A servo motor's encoder chamber needs a lid that keeps out splashes and dust and comes off for service without harm to the seal. From the joint face, the chamber is a 52 H7 bore with a 0.4 mm lead-in, the encoder inside is 37 mm across and ends 3 mm short of the face, and four M3 threads lie on a 60 mm circle at 45 degrees; the outside must stay within a 60 mm square and nothing may stand proud at the rear. It carries no load but handling, in air from -15 to 40 °C, and 12,000 a year are needed.

The lid is a plate with a round spigot, cheap to die-cast in A380 at 12,000 a year; only the seat, spigot and seal groove are turned.

The plate is 3 mm thick and takes countersunk M3 screws, whose heads sink flush. The spigot is 5 mm long and carries an O-ring of 1.5 mm cord in a groove that leaves it 1.2 mm. It reaches 2 mm past the end of the encoder, so it is hollowed to 46 mm, which leaves about 4.4 mm round the encoder and about 1.9 mm of wall behind the seal groove. The spigot is 0.04 mm under the bore: it only has to seal, and a looser fit comes off more easily.

The O-ring still holds the lid when the screws are out. Two notches in the rim, 2 mm deep and 1 mm high, take a blade. They end 27.5 mm from the axis, outside the 26 mm radius of the sealed bore.

CAD program (CadQuery, mm):

```python
"""Rear cover."""

import math
import cadquery as cq

BODY_WIDTH = 59
CORNER_CIRCLE = 69  # rounds all four corners of the cover
M3_CLEAR = 3.4
COVER_PLAY = 0.04  # the middle of f7, in an H7 bore
SPIGOT_LENGTH = 5
CHAMFER = 0.5
EDGE_BREAK = 0.3
SEAL_DEPTH = 1.2
SEAL_WIDTH = 2
SEAL_LAND = 1.5
CAST_STOCK = 0.5
OUTER_DRAFT, INNER_DRAFT = 1.5, 3
CAST_RADIUS = 1
FRONT_REGISTER = 52
CHAMBER_D = FRONT_REGISTER
COVER_THICK = 3
COVER_SCREW_CIRCLE, COVER_SINK = 60, 6.9  # ISO 10642 M3
COVER_WELL_D = 46
PRY_D, PRY_DEEP, PRY_HIGH = 16, 2, 1  # notches for a blade above and below, outside the seal


def tan(degrees):
    return math.tan(math.radians(degrees))


def polar(radius, degrees):
    return radius * math.cos(math.radians(degrees)), radius * math.sin(math.radians(degrees))


COVER_SCREWS = [polar(COVER_SCREW_CIRCLE / 2, 45 + 90 * k) for k in range(4)]


def turned(points):
    """A round piece whose half section runs through points (diameter, z)."""
    return (
        cq.Workplane("XZ")
        .polyline([(d / 2, z) for d, z in points])
        .close()
        .revolve(360, (0, 0, 0), (0, 1, 0))
    )


def spigot(bore, root, way, play):
    """(diameter, z) along a spigot with its O-ring groove, from its root on a face to its tip."""
    d, floor = bore - play, bore - 2 * SEAL_DEPTH
    steps = [(d, 0), (d, SEAL_LAND), (floor, SEAL_LAND), (floor, SEAL_LAND + SEAL_WIDTH), (d, SEAL_LAND + SEAL_WIDTH),
             (d, SPIGOT_LENGTH - CHAMFER), (d - 2 * EDGE_BREAK, SPIGOT_LENGTH)]
    return [(dia, root + way * z) for dia, z in steps]


def cover_casting():
    """The die casting, parted at its seat, with stock on seat and spigot."""
    tip, flare = -SPIGOT_LENGTH - CAST_STOCK, 2 * tan(INNER_DRAFT)
    outline = (
        cq.Sketch()
        .circle(CORNER_CIRCLE / 2)
        .rect(BODY_WIDTH, BODY_WIDTH, mode="i")
        .vertices()
        .fillet(3)
    )
    plate = (
        cq.Workplane("XY", origin=(0, 0, -CAST_STOCK))
        .placeSketch(outline)
        .extrude(COVER_THICK + CAST_STOCK, taper=OUTER_DRAFT)
        .faces(">Z")
        .edges()
        .chamfer(CHAMFER)
    )
    boss_d = CHAMBER_D + 2 * CAST_STOCK
    boss = turned([(0, -CAST_STOCK), (boss_d + flare * SPIGOT_LENGTH, -CAST_STOCK), (boss_d, tip), (0, tip)])
    well = (
        turned([(0, tip), (COVER_WELL_D, tip), (COVER_WELL_D + flare * tip, 0), (0, 0)])
        .faces(">Z")
        .edges()
        .fillet(CAST_RADIUS)
    )
    return plate.union(boss).cut(well)


PRY_NOTCHES = [(0, side * (BODY_WIDTH / 2 - PRY_DEEP + PRY_D / 2)) for side in (1, -1)]

far = 2 * BODY_WIDTH
machining = turned([(far, 0), *spigot(CHAMBER_D, 0, -1, COVER_PLAY), (0, -SPIGOT_LENGTH), (0, -2 * SPIGOT_LENGTH), (far, -2 * SPIGOT_LENGTH)])
notches = cq.Workplane("XY").pushPoints(PRY_NOTCHES).circle(PRY_D / 2).extrude(PRY_HIGH)

result = (
    cover_casting()
    .cut(machining)
    .faces(">Z")
    .workplane(origin=(0, 0, COVER_THICK))
    .pushPoints(COVER_SCREWS)
    .cskHole(M3_CLEAR, COVER_SINK, 90)
    .cut(notches)
)
```
